In a small motor, two 4 × 11 × 4 mm ball bearings sit one above the other on a shaft. Their inner rings are clamped together endwise, and this part keeps them apart. Heights are from the lower bearing's upper face.

- Upper bearing's lower face at 7.3 mm
- Inner rings 6.4 mm across; the part must not touch seals or outer rings
- Shaft 3.99 mm, with a 0.3 mm chamfer on its leading end
- Fixed housing bore round the part: 9.6 mm, up to height 6.5 mm; above that, a wave washer of 8.8 mm bore, fitted after this part
- Clamping force about 900 N
- Turns with the shaft at up to 8,880 rpm, in air up to 80 °C
- At assembly the part is dropped in from above, and the shaft then has to find its bore unseen
- Yearly need: 3,000

The clamping force runs straight through this tube, so its ends must be flat and parallel, 7.3 mm apart. I turn it from 303 stainless, which cuts cleanly and doesn't rust, ream the bore to 4.02 mm and face it to length.

An outside diameter of 5.8 mm stays within the 6.4 mm inner rings and off the seals. At the chamfered ends 11.1 mm² remains, so 900 N gives 81 MPa, well below yield.

A plain tube could lie 1.9 mm off the axis in the housing, and the shaft would miss it. A rib 9.2 mm across and 0.8 mm wide limits that to 0.2 mm, which the shaft's 0.3 mm chamfer and the bore's 0.2 mm chamfer can catch. The rib sits at mid-length, clear of the wave washer, so either end may go up.

CAD program (OpenSCAD, mm):

```openscad
// Bearing spacer. Stands between the inner rings; either end may be up.

$fn = 96;

// Heights in the motor, from its mounting face up; they serve only to give the spacer's length. The spacer itself is drawn from z = 0, the lower bearing's upper face.
LIP_Z = 4.5;
LIP_H = 1.2;
BELL_GAP = 0.6;
RING_H = 14;
RIM_Z = LIP_Z + LIP_H;
RING_Z = RIM_Z + BELL_GAP;
SHEET_T = 0.2;  // steel sheets of the motor's core, whose nominal top is level with the upper bearing's
SHEETS = 50;
STACK_H = SHEETS * SHEET_T;
STACK_Z = RING_Z + (RING_H - STACK_H) / 2;
BEARING_W = 4;
LOWER_BEARING_Z = 3;
UPPER_BEARING_Z = STACK_Z + STACK_H - BEARING_W;
SPACER_BORE = 4.02;
SPACER_D = 5.8;
SPACER_CHAMFER = 0.2;
SPACER_RIB_D = 9.2;  // keeps the spacer near the axis until the shaft is in
SPACER_RIB_W = 0.8;
SPACER_Z = LOWER_BEARING_Z + BEARING_W;
SPACER_L = UPPER_BEARING_Z - SPACER_Z;


module section() {
    polygon([
        [SPACER_BORE / 2 + SPACER_CHAMFER, 0],
        [SPACER_D / 2, 0],
        [SPACER_D / 2, SPACER_L],
        [SPACER_BORE / 2 + SPACER_CHAMFER, SPACER_L],
        [SPACER_BORE / 2, SPACER_L - SPACER_CHAMFER],
        [SPACER_BORE / 2, SPACER_CHAMFER]
    ]);
    translate([SPACER_BORE / 2, (SPACER_L - SPACER_RIB_W) / 2])
        square([(SPACER_RIB_D - SPACER_BORE) / 2, SPACER_RIB_W]);
}


module spacer() {
    rotate_extrude() section();
}

spacer();
```
